The welding arm hangs from a hood that juts sideways from the top of a column. This is the main plate of the hood's front wall. Take x from the arm's vertical axis, and heights from the top of the arm's mounting flange.

- The flange reaches to x = 172; the wall stands on it, flush with its front edge.
- A shorter plate continues the wall at x = 125, butt-welded. Its edge there has a 4 mm bevel on the outer face for the weld.
- The column spans x = 545 to 1065. Your plate also closes its open front end, from −239 to +157.
- The hood's flat roof is at +157. A bent strip will follow your lower edge from flange to column.
- The arm's plugs and battery box, at x = 180 to 270 and 85 to 265 mm below the flange, must be reachable from the front.

The arm puts 2.7 kN on its axis and 1.33 kN m in any direction; a hard stop doubles this. Half goes to each wall. Forty a year.

A flat plate loaded in its own plane is the stiffest and simplest wall here, so it is laser-cut from 8 mm S235 and welded in.

The depth follows the moment. It is 157 mm over the flange and 396 mm at the column. Between them the lower edge runs level to about x = 185, then turns down in a 320 mm radius. At x = 270 it has dropped only about 11 mm, so the plugs stay open to the hand, and the strip below can be rolled without a sharp bend.

The weakest place is at about x = 220, where the edge has hardly begun to drop. There this wall takes about 0.96 kN m on 34 cm³ (8 × 159² / 6), or 28 N/mm², and 56 in a hard stop.

The plate runs on to x = 1065 and closes the column's end, so hood and column share one piece with no joint at the corner. The edge at the seam is left square. Cut edges are broken by 0.25 mm.

The part in build123d (millimetres):

```python
"""Hood front, seen from the front: x from the arm's axis, y up from the floor (the flange's top is at 2901), z outward from the wall's inner face."""

import math
from build123d import *

PAD_Z = 2845
EDGE_BREAK = 0.25  # on the cut edges, which hands meet; the plate is too large to tumble
LEVELLING = 2
COLUMN_X0 = 545
COLUMN_X1 = 1065
SIDE_T = 8
CHIN_Z = 2662
HOOD_Z = 3058
PAD_W = 344
PAD_GRIND = 0.5
PAD_FLANGE_T = 20
PAD_T = 35 - 2 * PAD_GRIND
PAD_TOP = PAD_Z + PAD_T + LEVELLING + PAD_FLANGE_T
CROWN = [(COLUMN_X1, HOOD_Z), (-10, HOOD_Z, 300), (-PAD_W / 2, PAD_TOP + 5)]
PAD_LAP = 6
THROAT = [(PAD_W / 2 - PAD_LAP, PAD_TOP), (330, PAD_TOP, 320), (COLUMN_X0 - 5, CHIN_Z)]
HOOD_SEAM_X = 125
SEAM_BEVEL = 4  # on the shorter plate's edge; its cut takes nothing off this plate
CUT, KEEP = Mode.SUBTRACT, Mode.INTERSECT


def outline(corners):
    """A face from corners (x, y) or (x, y, radius)."""
    spots, edges, ends = [Vector(*c[:2]) for c in corners], [], []
    for k, corner in enumerate(corners):
        p = spots[k]
        a, b = (spots[k - 1] - p).normalized(), (spots[(k + 1) % len(spots)] - p).normalized()
        r, half = corner[2] if len(corner) > 2 else 0, math.radians(a.get_angle(b)) / 2
        ends.append((p + a * r / math.tan(half), p + b * r / math.tan(half)))
        if r:
            edges.append(Edge.make_three_point_arc(ends[-1][0], p + (a + b).normalized() * (r / math.sin(half) - r), ends[-1][1]))
    edges += [Edge.make_line(ends[k - 1][1], ends[k][0]) for k in range(len(ends)) if (ends[k - 1][1] - ends[k][0]).length > 1e-6]
    return Face(Wire.combine(edges)[0])


def oblong(x0, x1, y0, y1, r=0):
    return [(x0, y0, r), (x1, y0, r), (x1, y1, r), (x0, y1, r)]


def slab(corners, start, end, on=Plane.XY, mode=Mode.ADD, draft=0):
    """An outline, extruded along the plane's normal from one level to another."""
    face = outline(corners)
    if face.normal_at().Z * (end - start) < 0:
        face = -face
    return extrude(on.offset(start) * face, abs(end - start), taper=draft, mode=mode)


def block(x0, x1, y0, y1, z0, z1, r=0, mode=Mode.ADD):
    return slab(oblong(x0, x1, y0, y1, r), z0, z1, mode=mode)


def break_edges(flat):
    """Breaks the cut edges on both faces of a flat piece."""
    chamfer(flat.faces().filter_by(Plane.XY).edges(), EDGE_BREAK)


x0 = HOOD_SEAM_X
x1 = COLUMN_X1

with BuildPart() as wall:
    slab([*CROWN, (-PAD_W / 2, PAD_TOP), *THROAT[1:], (COLUMN_X1, CHIN_Z)], 0, SIDE_T)
    block(x0, x1, CHIN_Z, HOOD_Z, 0, SIDE_T, mode=KEEP)
    break_edges(wall)
    slab([(HOOD_SEAM_X, SIDE_T - SEAM_BEVEL), (HOOD_SEAM_X, SIDE_T), (HOOD_SEAM_X - SEAM_BEVEL, SIDE_T)], -HOOD_Z, -CHIN_Z, Plane.XZ, CUT)

result = wall.part
```
